At each end of a robot's forearm one of these joins the arm's tube to a servo cradle, and both ends must take the same part. Take the tube's axis and the end face of its hub as datum: the hub is a 20 mm disc with four M3 threads on a 14 mm circle, one straight above the axis, and the cradle's flat underside lies 16 mm below the axis, its nearest edge 7 mm from the hub's face. Two M3 studs point down from the cradle, 19 mm from the hub's face and 6 mm to one side, and 33 mm from it and 5 mm to the other, with the sides swapped at the forearm's other end; the joint carries 0.8 N m of bending indoors, and 2,000 are needed a year.

Two flat faces at right angles ask for one bend, so this is laser-cut 5052 aluminium, 2 mm thick and 25 mm wide.

The upright lies on the hub's face, with four 3.2 mm holes on the 14 mm circle and an 8 mm hole in the middle. With the screws' heads it takes about 4.4 mm of the 7 mm in front of the cradle. The foot runs under the cradle, its top 16 mm below the tube's axis.

The studs are mirrored between the two ends. I therefore cut four holes in the foot, two on each side, and use a diagonal pair at either end; one part then serves both. They are 3.4 mm, to accept small errors between bend and studs.

The weakest section is across the first pair of holes: 800 N mm / (18.2 x 2² / 6) = 66 MPa, a third of the yield of 193. Both ends are rounded to the strip's half width.

The part in build123d (millimetres):

```python
"""Angle bracket. The upright's outer face is x = 0, the tube's axis is x, and the foot points to -x."""

from build123d import *

SHEET, BEND_R = 2, 2
FOLD = SHEET + BEND_R
M3_HOLE = 3.2
M3_CLEAR = 3.4
PATTERN_R = 7
PATTERN_D = 8
PATTERN = [(PATTERN_R, 0), (0, PATTERN_R), (-PATTERN_R, 0), (0, -PATTERN_R)]
AXIS_H = 14
FOOT_STUDS = [(-PATTERN_R, 5), (PATTERN_R, -6)]
LEG_W = 25
ANGLE_REACH = 24
TUBE_RISE = 2


def both_sides(*corners):
    """The corners of one half, then their mirror images across x."""
    return [*corners, *((x, -y, *r) for x, y, *r in corners[::-1] if y)]


def holes(d, places):
    with Locations(*places):
        Circle(d / 2, mode=Mode.SUBTRACT)


def horn_holes(*places, centre=PATTERN_D):
    """The servo bracket pattern: a centre hole and four for M3 on a 14 mm circle."""
    holes(centre, places)
    holes(M3_HOLE, [(x + u, y + v) for x, y in places for u, v in PATTERN])


def fold(a, b, toward):
    """A right-angle bend. It starts on the line from a to b on the sheet's outer face, and turns right-handed about it."""
    a, b, toward = Vector(a), Vector(b), Vector(toward)
    revolve(Face(Wire.make_polygon([a, b, b + toward * SHEET, a + toward * SHEET])), Axis(a + toward * FOLD, b - a), 90)


def leg_blank(length):
    with BuildSketch() as leg:
        Circle(LEG_W / 2)
        Rectangle(length, LEG_W, align=(Align.MIN, Align.CENTER))
    return leg.sketch


def leg_face(length, centre=PATTERN_D):
    with BuildSketch() as leg:
        add(leg_blank(length))
        horn_holes((0, 0), centre=centre)
    return leg.sketch


half, under = LEG_W / 2, AXIS_H + TUBE_RISE + SHEET
with BuildSketch() as foot:
    add(leg_blank(SHEET + ANGLE_REACH - FOLD))
    holes(M3_CLEAR, both_sides(*FOOT_STUDS))
with BuildPart() as bracket:
    extrude(Plane((0, 0, 0), x_dir=(0, 0, -1), z_dir=(-1, 0, 0)) * leg_face(under - FOLD), amount=SHEET)
    fold((-FOLD, half, -under), (-FOLD, -half, -under), (0, 0, 1))
    extrude(Pos(-SHEET - ANGLE_REACH, 0, -under) * foot.sketch, amount=SHEET)

result = bracket.part
```
